Background: the four pairs of one network cable are punched into this block, unstripped, by a 110 or LSA tool. In mm, from its middle on the board's rear face; wires run along y.
- Eight wires at 3.81 pitch, copper 0.40 to 0.64. Each pair must be easy to split.
- Eight metal forks, 3.8 wide and 0.4 thick, with barbs 4.0 across 1.3 above their shoulders. The shoulders stand 1.2 above the board, and the tails (0.7 x 0.4) go down through it. Each fork grips between 8.9 and 11.1 above its shoulder and is 12.1 tall.
- Blocks stand in rows at 31.2 pitch, in a cover window that spans y −3.0 to 4.6.
- The tool strikes with 150 N and cuts the waste end on the +y side.
- Plastics V-0; our moulds open straight only.
- Quantity: 1.2 million a year.

A blow of 150 N on thin teeth asks for a tough plastic: PC V0, moulded in white.

The forks need grooves about 4.1 mm long, more than the 3.81 mm pitch, so square across the wires the grooves would run into each other. I turn them 45 degrees. Each groove tapers to 3.91 mm at barb height, where the 4.0 mm barbs bite. A 1.8 x 3 mm pocket round each fork admits the tool's blade.

The wire slot is 0.7 mm wide to grip insulation, with a 1.5 mm lead-in. Its floor, 10.8 mm above the board, stops the wire within the fork's grip. A ledge at the same level on the +y side is the anvil for the cutting blade.

Four teeth stand 1.2 mm higher than the rest and are rounded at one end; they split the pairs. Everything opens upward, so one mould half forms it all.

The model, in CadQuery:

```python
"""IDC block."""

import cadquery as cq

DRAFT = 0.5
BLOCK_PITCH = 31.2
IDC_PITCH = 3.81
FORK_ANGLE = 45
BLOCK_L, BLOCK_W, BLOCK_BEVEL = BLOCK_PITCH - 0.1, 5.5, 0.6
LEDGE_W = 1.5  # level with the wire's floor: the anvil of a 110 knife
BLOCK_H, TOOTH_H, BLOCK_FLOOR = 13.8, 1.2, 1.2
TOOTH_W, TOOTH_L, TOOTH_R, TOOTH_Y, NIB_W = 2.2, 4.4, 0.9, 2.55, 1.2
POCKET_W, POCKET_L, GROOVE_W, GROOVE_L = 1.8, 3, 0.7, 4.13
WIRE_SLOT, LEAD_W, LEAD_H = 0.7, 1.5, 1.2  # the slot grips the wire's insulation
WIRE_FLOOR, TAIL_HOLE = 10.8, 1
FORKS = [(k - 3.5) * IDC_PITCH for k in range(8)]


def both_sides(half):
    """An outline from its right half."""
    return half + [(-x, y) for x, y in reversed(half)]


def drafted(width, y0, y1, z0, z1):
    """A block that has these sizes at z0 and narrows toward z1."""
    base = cq.Plane(origin=(0, (y0 + y1) / 2, z0), xDir=(1, 0, 0), normal=(0, 0, z1 - z0))
    return cq.Workplane(base).rect(width, y1 - y0).extrude(abs(z1 - z0), taper=DRAFT)


top = BLOCK_H + TOOTH_H

# room for the tool's blade, grooves for the fork, the wire's slot, the tail's hole
groove = drafted(GROOVE_L, -GROOVE_W / 2, GROOVE_W / 2, top, BLOCK_FLOOR).rotate((0, 0, 0), (0, 0, 1), FORK_ANGLE)
slot = (
    cq.Workplane("XZ")
    .polyline(both_sides([(WIRE_SLOT / 2, WIRE_FLOOR), (WIRE_SLOT / 2, BLOCK_H - LEAD_H), (LEAD_W / 2, BLOCK_H), (LEAD_W / 2, top)]))
    .close()
    .extrude(BLOCK_W, both=True)
)
tail_hole = cq.Workplane("XY").circle(TAIL_HOLE / 2).extrude(BLOCK_FLOOR, both=True)
pocket = drafted(POCKET_W, -POCKET_L / 2, POCKET_L / 2, top, BLOCK_FLOOR).union(groove).union(slot).union(tail_hole)
pockets = cq.Workplane("XY").pushPoints([(x, 0) for x in FORKS]).eachpoint(lambda loc: pocket.val().moved(loc))

# the high teeth, which split the pairs
teeth = (
    cq.Workplane("XY", origin=(0, TOOTH_Y - TOOTH_L / 2, BLOCK_H - LEAD_H))
    .rarray(2 * IDC_PITCH, 1, 4, 1)
    .rect(TOOTH_W, TOOTH_L)
    .extrude(LEAD_H + TOOTH_H)
    .edges("|Z")
    .edges("<Y")
    .fillet(TOOTH_R)
)
nibs = (
    cq.Workplane("XY", origin=(0, 0, BLOCK_H - LEAD_H))
    .rarray(2 * IDC_PITCH, 1, 2, 1)
    .rect(NIB_W, 2 * TOOTH_Y)
    .extrude(LEAD_H + TOOTH_H)
)

block = (
    drafted(BLOCK_L, -BLOCK_W / 2, BLOCK_W / 2, 0, BLOCK_H)
    .faces(">Z")
    .edges("<Y")
    .chamfer(BLOCK_BEVEL)
    .union(drafted(BLOCK_L, 0, BLOCK_W / 2 + LEDGE_W, 0, WIRE_FLOOR))
    .union(teeth)
    .union(nibs)
    .cut(pockets)
)

result = block
```
